The cutter motor of a robotic mower stands in a closed plastic cup and cannot cool itself. This part fixes it from below and gets rid of its heat, an estimated 12 W.

Datum: motor axis, z = 0 at the blade guard's top face, z up.

- Motor: face at z 9, pilot 22 × 2, four M4 threads 8 deep on a 40 circle.
- Cup: floor from z 5.4 to 9, hole tapering upward from 48.1 to 47.9, with a flat 22.1 to 21.9 from the axis. An O-ring 52 × 1.5 in the floor's top seals against the motor's face. The part must key the cup against 0.4 N m.
- Bellows: flange from radius 30 outward, to be clamped in a 2.4 gap under the cup's floor.
- Guard: 3 thick, opening 98 in diameter, four 9 holes at radius 56 and 40, 140, 230 and 310 degrees. M4 button head screws, 7.6 across the head, hold it with washers of 12 outside diameter. It must come off alone.
- Turning disc hub: 18 in diameter up to z 1, with a flange of 44 up to z -8; its disc lies 14 below the datum.
- Wet clippings. 10,000 a year.

Heat, fins and several exact steps call for die-cast aluminium A380; at 10,000 a year one die replaces much milling.

A boss passes through the cup's floor and meets the motor's face at z 9, metal on metal. Heat flows straight through, and the screws cannot loosen as plastic creeps. A flat on the boss, 22 mm from the axis, takes the motor's torque.

The disc of 63 mm radius is 3 mm thick, which sets the 2.4 mm gap for the bellows. Inside it, a land of 29 mm radius ends 0.1 mm under the cup's floor.

Twelve fins reach 5 mm down through the guard's opening into the disc's draught, and stay 9 mm above the disc. I estimate a rise of 16 K at 12 W, to be tested.

Four 3 mm spigots fill the guard's thickness, so its M4 screws seat on metal through their 12 mm washers. The washers must not be left out: the 7.6 mm heads alone would slip through the guard's 9 mm holes and let it drop onto the turning disc. The threads are tapped after casting. Pockets in the boss keep its roof to 3 mm.

CAD program (build123d, mm):

```python
"""Motor plate. It is screwed to the motor metal on metal, squeezes both seals of the cup's floor, and sheds the motor's heat into the disc's draught. The guard's top face, z = 0 in the brief, lies at z = 71 here."""

import math
from build123d import *

WALL = 3
GUARD_Z = 71
GUARD_FLANGE = (49, 70)
GUARD_SCREWS, SPIGOT = (56, (40, 140, 230, 310)), 8  # radius and angles: the guard fits one way only
PLATE_R, PLATE_TOP, PLATE_BOSS_R, PLATE_FLAT, PLATE_LAND_R = 63, GUARD_Z + WALL, 24, 22, 29
GASKET_GAP = 2.4
CUP_Z = PLATE_TOP + GASKET_GAP
MOTOR_Z = 80
CUTTER_PCD = 40
CUTTER_PILOT = 22


def tan(degrees):
    return math.tan(math.radians(degrees))


def polar(r, degrees):
    return r * math.cos(math.radians(degrees)), r * math.sin(math.radians(degrees))


def side_view(points, y=0):
    """A face through (x, z) corners."""
    return Face(Wire.make_polygon([(x, y, z) for x, z in points]))


def top_view(points, z=0):
    """A face through (x, y) corners."""
    return Face(Wire.make_polygon([(x, y, z) for x, y in points]))


class Turned(BasePartObject):
    """An (r, z) profile revolved about z."""

    def __init__(self, points, mode=Mode.ADD):
        super().__init__(Solid.revolve(side_view(points), 360, Axis.Z), mode=mode)


class Peg(Turned):
    """A round boss, pin or hole of diameter d at z0 that narrows by its draft toward z1."""

    def __init__(self, d, z0, z1, draft=0, mode=Mode.ADD):
        super().__init__([(0, z0), (d / 2, z0), (d / 2 - abs(z1 - z0) * tan(draft), z1), (0, z1)], mode)


class Rib(BasePartObject):
    """A block of length and width at z0 that narrows by its draft toward z1."""

    def __init__(self, length, width, z0, z1, draft=0.5, angle=0, mode=Mode.ADD):
        less = abs(z1 - z0) * tan(draft)
        ends = [top_view([(a * (length / 2 - k), b * (width / 2 - k)) for a, b in ((-1, -1), (1, -1), (1, 1), (-1, 1))], z).outer_wire() for k, z in ((0, z0), (less, z1))]
        super().__init__(Solid.make_loft(ends, ruled=True), rotation=(0, 0, angle), mode=mode)


def flatted_boss(play, z0, z1):
    """The boss of the motor plate, or its hole in the cup; the flat takes the motor's torque."""
    with BuildPart() as boss:
        Peg(2 * (PLATE_BOSS_R + play), z0, z1, 2)
        with Locations((PLATE_FLAT + play + 10, 0)):
            Rib(20, 40, z0, z1, -2, mode=Mode.SUBTRACT)
    return boss.part


def guard_screws():
    return [polar(GUARD_SCREWS[0], a) for a in GUARD_SCREWS[1]]


land, pilot = CUP_Z - 0.1, CUTTER_PILOT / 2 + 0.15
with BuildPart() as plate:
    Turned([(0, GUARD_Z), (PLATE_R, GUARD_Z), (PLATE_R - 0.2, PLATE_TOP), (PLATE_LAND_R + 0.3, PLATE_TOP), (PLATE_LAND_R, land), (0, land)])
    add(flatted_boss(0, PLATE_TOP, MOTOR_Z))
    with Locations((PLATE_R - 2, 0)):
        Rib(6, 14, GUARD_Z, PLATE_TOP, 0)  # flat for the die's gate
    with PolarLocations((PLATE_BOSS_R + GUARD_FLANGE[0]) / 2 + 0.5, 12, 15):
        Rib(GUARD_FLANGE[0] - PLATE_BOSS_R - 4, 2.6, GUARD_Z + 1, GUARD_Z - 5, 3)
    with Locations(*guard_screws()):
        Peg(SPIGOT + 0.3, GUARD_Z + 1, GUARD_Z - WALL, 3)
        Peg(4, GUARD_Z - WALL, PLATE_TOP, mode=Mode.SUBTRACT)  # M4
    Turned([(0, GUARD_Z), (pilot + 0.6, GUARD_Z), (pilot, MOTOR_Z), (0, MOTOR_Z)], mode=Mode.SUBTRACT)
    with PolarLocations(pilot + 2, 4):
        Rib(13, 15, GUARD_Z, MOTOR_Z - WALL, 4, mode=Mode.SUBTRACT)
    with PolarLocations(CUTTER_PCD / 2, 4, 45):
        Peg(5.2, GUARD_Z, MOTOR_Z, 2.5, mode=Mode.SUBTRACT)

result = plate.part
```
